This thumb lever locks the clamp of a hand plane and must stay shut by itself. It turns on a 3 mm hardened pin in a fork 10.4 mm wide; from the pin's axis, a spring leaf lies 10.5 mm below, parallel to the lever when shut, the fork ends 5 mm towards the thumb, and the blade's face runs 13 mm below. It presses the leaf with 400 N, opens through 110 degrees, should close with less than 50 N at the thumb and bear 50 N against its stop. Handled daily in dry workshops; 3,000 a year.

Staying shut calls for a lobe that passes its highest point and then lands on a flat. The flat lies 10.5 mm from the pin, and the rounded corner beside it reaches 10.64 mm, so the lever must squeeze 0.14 mm more before it drops shut. The flat reaches to both sides of the pin's axis and stops the lever there. Opened, it turns a side only about 6 mm from the pin towards the leaf, which frees the clamp.

The handle reaches 38 mm from the pin and widens to about 18 mm for the thumb. Its tip stays some 8 mm above the blade, so it can be lifted.

Such curves in two views suit investment casting. The steel is 42CrMo4, hardened to 48 HRC against wear at the lobe and nickel plated. It is 10 mm wide in the 10.4 mm fork, with a 3.1 mm running hole.

CAD program (OpenSCAD, mm):

```openscad
// Cam lever.

$fn = 96;

IRON_T = 2;
PIN_HOLE = 3.1;
BREAKER_T = 2;
BREAKER_TOP = IRON_T + BREAKER_T;
CAM_Z = 15;
CAM_W = 10;
LEAF_T = 0.5;
CAM_FLAT = CAM_Z - BREAKER_TOP - LEAF_T;
CAM_SIDE = [[-5.5, -CAM_FLAT, 4.5], [5.5, -CAM_FLAT, 2], [13, 3, 9], [30, 3.5, 15], [37, -5, 0.7], [38.7, -3.7, 0.7], [31, 5.6, 17], [-6.5, 4.6, 5.5]];
CAM_PLAN = [[-10, CAM_W / 2], [9, CAM_W / 2, 10], [27, 11, 20], [38.5, 3, 3]];
ARC_STEPS = 24;  // segments in each rounded corner

function xy(c) = [c[0], c[1]];
function unit(v) = v / norm(v);

// The arc of radius r that rounds corner p between its neighbours a and b.
function corner_arc(a, p, b, r) =
    let (
        u = unit(a - p),
        v = unit(b - p),
        half_angle = acos(u * v) / 2,
        centre = p + unit(u + v) * r / sin(half_angle),
        start = p + u * r / tan(half_angle) - centre,
        start_angle = atan2(start[1], start[0]),
        sweep = -sign(cross(u, v)) * (180 - 2 * half_angle)
    )
    [for (i = [0 : ARC_STEPS])
        let (t = start_angle + sweep * i / ARC_STEPS)
        centre + r * [cos(t), sin(t)]];

// A polygon whose corners [x, y, radius] are rounded.
module outline(corners) {
    n = len(corners);
    polygon([
        for (i = [0 : n - 1])
            let (c = corners[i])
            each len(c) == 3
                ? corner_arc(xy(corners[(i + n - 1) % n]), xy(c), xy(corners[(i + 1) % n]), c[2])
                : [c]
    ]);
}

// The mirror image of one side in the x axis, followed by the corners of that side.
function both_sides(half) = concat(
    [for (c = half) [for (i = [0 : len(c) - 1]) i == 1 ? -c[i] : c[i]]],
    [for (i = [len(half) - 1 : -1 : 0]) half[i]]
);

module cam_casting() {
    intersection() {
        rotate([90, 0, 0])
            linear_extrude(height = 2 * CAM_W, center = true)
                outline(CAM_SIDE);
        linear_extrude(height = 30, center = true)
            outline(both_sides(CAM_PLAN));
    }
}

module pin() {
    rotate([90, 0, 0])
        cylinder(h = 2 * CAM_W, d = PIN_HOLE, center = true);
}

difference() {
    cam_casting();
    pin();
}
```
